Datum: front rod axis x = 0, aft positive; s runs along the panel from the fuselage's centre plane; mm.

- The right half of a drone's V-tail, 42° above level. It needs 0.036 m² or more outside the fuselage.
- Slides over two rods that end at s 92: 8 mm at x 0, 6 mm at x 60. Metal sleeves, 10 and 8 mm outside, s 33 to 92, are bonded into the panel.
- Front rod: M3 thread at s 80, reached from below.
- Fuselage: oval, 52 wide and 52 high at x -18, 38 wide and 36 high at x 82. Its middle lies 11 and 9 above the line where the panel's plane meets the centre plane.
- Control surface: s 52 to 288, 33 deep; hinge line at x 77 at the centre plane, swept aft 0.18 per mm; ± 25°.
- Servo: 30 x 29 x 10, shaft at x 65, s 159, with a screwed cover. Its lead enters at x 30 on a 5 mm plug.
- Air load: 20 N near s 160.
- 60 a year.

The air load is small: beyond the sleeves about 14 N bends the panel with 1.5 N m, some 1.5 MPa in a hollow section. Mass at the tail matters more, so I sinter the panel in PA12 with a 1 mm skin, and servo bay, hinge wall and rod seats grow in the same piece.

The chord tapers from 171 mm at the root to 120 mm near the tip, with a symmetrical section 10.6% thick. It ends at s 326. The root, out to s 44, and the tip, from s 296, are solid; the tip alone weighs some 20 g.

Inside, a web from the front rod toward the tip and a rib at s 215 part the skin into cells. Holes through root and rib let the loose powder out. The sleeves lie in 10.4 and 8.4 mm bores; the wide glue gap lets a jig line them up with the rods. A counterbore from below takes the M3 lock screw's head, and a 9 mm way passes the lead's plug. The root is trimmed to the fuselage.

The servo's screw holes end 5.6 mm above the middle of its lugs, which leaves 0.8 mm of the upper skin over the rear one. At 6 mm only 0.4 mm would be left, too thin to sinter soundly. The tips of 6.5 mm screws would stop only 0.1 mm short of the holes' ends, less than screws and sintering vary, so I have these screws cut to 6 mm, which leaves 0.6 mm.

The part in CadQuery (millimetres):

```python
"""Right tail panel. Here x is the brief's x plus 1178, y is s, and z points up from the rods' axes, square to the panel."""

import math
import cadquery as cq

SIDES = LEFT, RIGHT = -1, 1
BOND = 0.15  # gap between root and fuselage
M3_CLEAR = 3.4
M3_HEAD_ROOM = 6
HULL = [(48, 20, 154, 194, 2), (75, 33, 140, 209, 2), (108, 46, 128, 227, 2.1), (160, 58, 118, 249, 2.3), (215, 66, 114, 265, 2.4),
        (275, 71, 113, 275, 2.5), (370, 73, 114, 277, 2.5), (490, 73, 118, 273, 2.5), (620, 68, 124, 265, 2.4), (760, 58, 132, 254, 2.3),
        (900, 46, 143, 240, 2.2), (1040, 34, 154, 226, 2.1), (1160, 26, 163, 215, 2.1), (1260, 19, 169, 205, 2), (1306, 14, 172, 199, 2)]
HULL_STATIONS = 27
HULL_DRAFT = 0.04  # the halves lean toward the seam to leave their tools
LE, LE_SWEEP, TE, TE_SWEEP = 1115, 0.36, 1288, 0.18
DEPTH, SLOPE = 0.053, 0.095  # the same above and below
EDGE = 0.8
WEDGE = 42
FLAP = 33
HINGE_GAP = 0.5
FLAP_PLAY = 1
TAIL_Z, TAIL_ANGLE, TAIL_ROOT, TAIL_SKIN = 178, 42, 12, 1
TAIL_TIP = [(296, 0, 1), (306, 3, 0.93), (315, 9, 0.76), (322, 17, 0.5), (326, 26, 0.22)]
TAIL_SLEEVES = [(1178, 10), (1238, 8)]  # x, diameter
JIG_BOND = 0.4
ROD_END, TAIL_WIRE_X, TAIL_WIRE_WAY, TAIL_LOCK, TAIL_LOCK_SEAT = 92, 1208, 9, 80, -6.4
FLAP_Y0, FLAP_Y1, HORN, REACH, HEIGHT, LEAN = 52, 288, 152, 40, -0.3, 2
SERVO_X, SERVO_Y, SERVO_T, SERVO_LUGS = (-23, 7), -33, 10, [(-26.5, -18), (10.5, -18)]  # 10 mm wing servo, from its output shaft
SERVO_TUNNEL = (12, 7)  # lets the lead's plug through
COVER = (45, 44)
COVER_AT = (-8, -14)
COVER_Z = -5.3
COVER_SCREWS = [(x, COVER_AT[1] + s * 17) for x, _ in SERVO_LUGS for s in SIDES]


def brick(x0, x1, y0, y1, z0, z1):
    return cq.Workplane("XY", origin=(x0, y0, z0)).box(x1 - x0, y1 - y0, z1 - z0, centered=False)


def bore(d, x, y0, y1):
    """A round way along the span."""
    return cq.Workplane("XZ", origin=(x, y0, 0)).circle(d / 2).extrude(y0 - y1)


def row_at(rows, x):
    """The row at x, on curves that pass through the given rows and never overshoot them."""
    k = min(max(sum(r[0] <= x for r in rows) - 1, 0), len(rows) - 2)

    def rate(i):
        return [(v - u) / (rows[i + 1][0] - rows[i][0]) for u, v in zip(rows[i], rows[i + 1])]

    def slope(i):
        if i in (0, len(rows) - 1):
            return rate(min(i, len(rows) - 2))
        return [2 * p * q / (p + q) if p * q > 0 else 0 for p, q in zip(rate(i - 1), rate(i))]

    h = rows[k + 1][0] - rows[k][0]
    t = (x - rows[k][0]) / h
    return [(1 + 2 * t) * (1 - t) ** 2 * a + t * (1 - t) ** 2 * h * p + t * t * (3 - 2 * t) * b + t * t * (t - 1) * h * q
            for a, b, p, q in zip(rows[k], rows[k + 1], slope(k), slope(k + 1))]


def oval(rows, x, inset=0, draft=0):
    """The section at x, inset from the outside. Its halves lean by draft toward the plane of symmetry."""
    _, half, z0, z1, n = row_at(rows, x)
    wall = [inset * math.hypot(1, (q - p) / 2) for p, q in zip(row_at(rows, x - 1), row_at(rows, x + 1))]
    half, z0, z1 = half - wall[1], z0 + wall[2], z1 - wall[3]
    edges = []
    for side in SIDES:
        points = []
        for k in range(13):
            c, s = math.cos(k * math.pi / 12), math.sin(k * math.pi / 12)
            r = (abs(c) ** n + abs(s) ** n) ** (-1 / n)
            points.append(cq.Vector(x, side * half * r * s, (z0 + z1) / 2 - ((z1 - z0) / 2 - draft * half * r * s) * r * c))
        step = half * math.pi / 12
        tangents = [cq.Vector(0, side, draft) * step, cq.Vector(0, -side, draft) * step]
        edges.append(cq.Edge.makeSpline(points, tangents=tangents, parameters=list(range(13)), scale=False))
    return cq.Wire.assembleEdges(edges)


def nose_x(y):
    return LE + LE_SWEEP * y


def tail_x(y):
    return TE + TE_SWEEP * y


def foil(y, inset=0, back=0, thin=1):
    """The aerofoil at y: a round nose, a crest at 30%, and a straight trailing wedge."""
    le, te = nose_x(y) + back, tail_x(y)
    chord = te - le
    wedge = min(WEDGE, 0.4 * chord)
    high, slope = DEPTH * chord * thin - inset, SLOPE * thin
    stop = max(inset, (inset + 0.15 - EDGE * thin) / slope) if inset > 0 else 0
    rise = max(EDGE * thin, 0.5) - inset
    crest_x, knee_x, knee_z = le + 0.3 * chord, te - wedge, rise + slope * wedge
    pull = (knee_x - crest_x) / 3
    nose, even = le + 1.2 * inset, inset * (0.08 - DEPTH) * 35  # keep the wall even round a slim nose
    upper = [
        (nose, 0),
        (nose + even + 0.002 * chord, 0.5 * high - 0.4 * inset),
        (le + 0.12 * chord + inset, high),
        (crest_x, high),
        (crest_x + pull, high),
        (knee_x - pull, knee_z + pull * slope),
        (knee_x, knee_z),
        (te - stop, rise + slope * stop),
    ]
    lower = [(x, -z) for x, z in upper]
    return (
        cq.Workplane("XZ", origin=(0, y, 0))
        .bezier(upper[:4])
        .bezier(upper[3:7])
        .lineTo(*upper[7])
        .lineTo(*lower[7])
        .lineTo(*lower[6])
        .bezier(lower[6:2:-1])
        .bezier(lower[3::-1])
        .wire()
        .val()
    )


def aerofoil(y0, y1, inset=0):
    return cq.Workplane(obj=cq.Solid.makeLoft([foil(y, inset) for y in (y0, y1)], True))


SWEEP = math.atan(TE_SWEEP)
HINGE_Z = EDGE + FLAP * SLOPE


def hinge_at(y):
    """On the hinge line at y, in the panel's frame: x aft and square to it, z up."""
    return cq.Location((tail_x(y) - FLAP, y, HINGE_Z), (0, 0, 1), -math.degrees(SWEEP))


# On the servo's output shaft, in the panel's frame
servo_at = hinge_at(HORN) * cq.Location((-REACH, 0, HEIGHT - HINGE_Z)) * cq.Location((0, 0, 0), (0, 1, 0), -LEAN)

flap_room = brick(-HINGE_GAP, 60, -FLAP_PLAY, (FLAP_Y1 - FLAP_Y0) / math.cos(SWEEP) + FLAP_PLAY, -30, 20).val().moved(hinge_at(FLAP_Y0))

# The room of a servo, its screws, lead and cover, in the servo's frame
x0, x1 = SERVO_X
servo_bay = (
    cq.Workplane("XY", origin=(*COVER_AT, COVER_Z))
    .rect(COVER[0] + 0.6, COVER[1] + 0.6)
    .extrude(-6)
    .edges("|Z")
    .fillet(3.3)
    .union(brick(x0 - 0.25, x1 + 0.25, SERVO_Y - 0.5, 4.5, COVER_Z, SERVO_T / 2 + 0.2))
    .union(cq.Workplane("XY", origin=(0, 0, COVER_Z)).pushPoints(SERVO_LUGS).rect(8.4, 8.4).extrude(1 - COVER_Z))
    .union(cq.Workplane("XY").pushPoints(SERVO_LUGS).circle(1.7 / 2).extrude(5.6))  # for screws cut to 6 mm, under a sound skin
    .union(cq.Workplane("XY", origin=(0, 0, COVER_Z)).pushPoints(COVER_SCREWS).circle(1.7 / 2).extrude(1.2 - COVER_Z))
    .union(brick(x0, x0 + SERVO_TUNNEL[0], SERVO_Y - 9, SERVO_Y, -SERVO_TUNNEL[1] / 2, SERVO_TUNNEL[1] / 2))
    .union(brick(x0, x0 + SERVO_TUNNEL[0], SERVO_Y - 2.5, SERVO_Y, COVER_Z, 0))
)

(x, y), (w, h) = COVER_AT, COVER
servo_block = brick(x - w / 2 - 1.5, x + w / 2 + 1.5, y - h / 2 - 1.5, y + h / 2 + 1.5, -20, 20).val().moved(servo_at)

top = TAIL_TIP[0][0]
web = [(TAIL_SLEEVES[0][0], ROD_END), (nose_x(top) + 38, top)]

# two cells each side of a spar web, parted by a middle rib
room = (
    aerofoil(44, top, TAIL_SKIN)
    .cut(brick(-HINGE_GAP - 2, 80, -40, 300, -30, 20).val().moved(hinge_at(FLAP_Y0)))
    .cut(servo_block)
    .cut(brick(1100, 1400, 215, 216, -20, 20))
)
for x, d in TAIL_SLEEVES:
    room = room.cut(brick(x - d / 2 - 1.6, x + d / 2 + 1.6, 0, ROD_END + 3, -20, 20))
room = room.cut(
    cq.Workplane("XY")
    .polyline([(web[0][0] - 2.5, web[0][1]), (web[0][0] + 2.5, web[0][1]), (web[1][0] + 0.6, top + 1), (web[1][0] - 0.6, top + 1)])
    .close()
    .extrude(20, both=True)
)

tip = cq.Workplane(obj=cq.Solid.makeLoft([foil(y, 0, back, thin) for y, back, thin in TAIL_TIP]))
panel = aerofoil(TAIL_ROOT, top).union(tip).cut(room).cut(flap_room).cut(servo_bay.val().moved(servo_at))
for x, d in TAIL_SLEEVES:
    panel = panel.cut(bore(d + JIG_BOND, x, 0, ROD_END + 1))

# lock screw
for d, z in ((M3_CLEAR, 0), (M3_HEAD_ROOM + 0.4, TAIL_LOCK_SEAT)):
    panel = panel.cut(cq.Workplane("XY", origin=(TAIL_SLEEVES[0][0], TAIL_LOCK, -20)).circle(d / 2).extrude(z + 20))

# lead and powder ways
for x, d in ((1155, 5), (TAIL_WIRE_X, TAIL_WIRE_WAY), (1252, 5)):
    panel = panel.cut(bore(d, x, 0, 50))
for x in (1211, 1246):
    panel = panel.cut(bore(6, x, 210, 220))

start, end = HULL[0][0], HULL[-1][0]
stations = [start + (end - start) * k / (HULL_STATIONS - 1) for k in range(HULL_STATIONS)]
hull = (
    cq.Workplane(obj=cq.Solid.makeLoft([oval(HULL, x, -BOND, HULL_DRAFT) for x in stations]))
    .intersect(brick(1100, end - 1, -100, 100, 0, 400))
    .translate((0, 0, -TAIL_Z))
    .rotate((0, 0, 0), (1, 0, 0), -TAIL_ANGLE)
)

result = panel.cut(hull)
```
